- Holds the release hook under a cargo drone and guides the sling's ring.
- Datum: the hook's pivot axis, at the hook's mid-plane.
- Above: a flat floor 38 mm up, with two M8 threads 52 mm to either side, square to the pivot.
- Hook: 12 mm thick. Its finger lies 28 to 37 mm below the pivot and swings 80 degrees sideways, reaching 28 mm above the pivot when open.
- Pivot bushes: 14 mm outside on one side, 10 mm on the other, each 8 mm long, outer ends 15 mm from the mid-plane.
- Servo: seats 15 mm from the mid-plane on the large bush's side, with two M4 screws 18 mm to either side and 20 mm up.
- Cover: hangs from this part; its floor lies 40 mm below the pivot and has 125 mm clear inside.
- Ring: 12 mm round steel, 60 mm inside. It must drop free when the hook opens.
- Load 1,060 N. Rain and dust. 30 a year.

The ring must stay under the pivot while the finger slides away, so the part is a block with a straight-walled window, open at the bottom and 16 mm wide. The window ends 11 mm below the pivot. That leaves 17 mm above the finger for a 12 mm ring.

A 12.8 mm slot takes the hook and leaves two cheeks of 8.6 mm. Each carries 530 N. Under the larger bush 4 mm of metal bridges the window; as a beam of 16 mm span, clamped at both ends, it sees about 46 MPa, well within 6061.

The top is a flange 124 mm long and 8 mm thick, so both M8 screws go in from below, outside the cheeks.

Milling from plate suits 30 a year. The outline and both bush seats are cut from one side, which keeps them in line. Inner corners have a 6.5 mm radius for the cutter. Two M4 threads in the foot, one in each cheek, hold the cover.

The model, in CadQuery:

```python
"""Hook clevis. The origin lies on the pivot axis at the hook's mid-plane; Z runs along the pivot toward the servo, and Y points up."""

import cadquery as cq

LEAD_IN = 0.5
PITCH = {3: 0.5, 4: 0.7, 5: 0.8, 6: 1, 8: 1.25, 16: 1.5, 22: 1.5}
CLEAR = {3: 3.4, 4: 4.5, 5: 5.5, 6: 6.6, 8: 9}
BOX_Z = 206
HOOK_Z = 168
CLEVIS_T, CLEVIS_W, CLEVIS_FOOT, CLEVIS_FLANGE, CLEVIS_SLOT, CLEVIS_R = 30, 76, -40, (124, 8), (12.8, 30), 6.5
CLEVIS_SCREW_Y = 52
SLING_W = 16
SLING_TOP = -11
HOOK_JOURNALS = (12, 8)
HOOK_BUSH_WALL = 1
SERVO_SCREWS, COVER_SCREWS, COVER_SCREW_DEPTH = [(-18, 20), (18, 20)], [(-10.7, -27), (10.7, 27)], 9


def tapped(work, d, depth):
    """A blind thread, drilled three pitches deeper."""
    return work.cboreHole(round(d - PITCH[d] + 0.01, 1), d, depth, depth + 3 * PITCH[d])


CLEVIS_SCREWS = [(0, s * CLEVIS_SCREW_Y) for s in (-1, 1)]
CLEVIS_TOP = BOX_Z - HOOK_Z
HOOK_SEATS = [d + 2 * HOOK_BUSH_WALL for d in HOOK_JOURNALS]

flange = (
    cq.Workplane("XY", origin=(0, CLEVIS_TOP - CLEVIS_FLANGE[1] / 2, 0))
    .box(*CLEVIS_FLANGE, CLEVIS_T)
)
sling = (
    cq.Workplane("XY", origin=(0, CLEVIS_FOOT, 0))
    .box(SLING_W, 2 * (SLING_TOP - CLEVIS_FOOT), CLEVIS_T)
    .edges("|Z")
    .fillet(CLEVIS_R)
)
slot = (
    cq.Workplane("XY", origin=(0, CLEVIS_SLOT[1] - CLEVIS_W / 2, 0))
    .box(CLEVIS_FLANGE[0], CLEVIS_W, CLEVIS_SLOT[0])
)

clevis = (
    cq.Workplane("XY", origin=(0, (CLEVIS_TOP + CLEVIS_FOOT) / 2, 0))
    .box(CLEVIS_W, CLEVIS_TOP - CLEVIS_FOOT, CLEVIS_T)
    .union(flange)
    .edges("|Z")
    .filter(lambda e: abs(e.Center().x) < CLEVIS_W / 2 + 1)
    .fillet(CLEVIS_R)
    .cut(sling)
    .cut(slot)
)

# Bush seats, each with the lead-in chamfer of a bore
for plane, s, d in zip(("XY", "YX"), (1, -1), HOOK_SEATS):
    clevis = (
        clevis.copyWorkplane(cq.Workplane(plane, origin=(0, 0, s * CLEVIS_T / 2)))
        .cskHole(d, d + 2 * LEAD_IN, 90, CLEVIS_T / 2)
    )

clevis = (
    clevis.copyWorkplane(cq.Workplane("XY", origin=(0, 0, CLEVIS_T / 2)))
    .pushPoints(SERVO_SCREWS)
    .hole(4, CLEVIS_T / 2)
    .copyWorkplane(cq.Workplane("ZX", origin=(0, CLEVIS_TOP, 0)))
    .pushPoints(CLEVIS_SCREWS)
    .hole(CLEAR[8], 2 * CLEVIS_FLANGE[1])
)
clevis = tapped(
    clevis.copyWorkplane(cq.Workplane("XZ", origin=(0, CLEVIS_FOOT, 0)))
    .pushPoints([(y, x) for x, y in COVER_SCREWS]),
    4,
    COVER_SCREW_DEPTH,
)

result = clevis
```
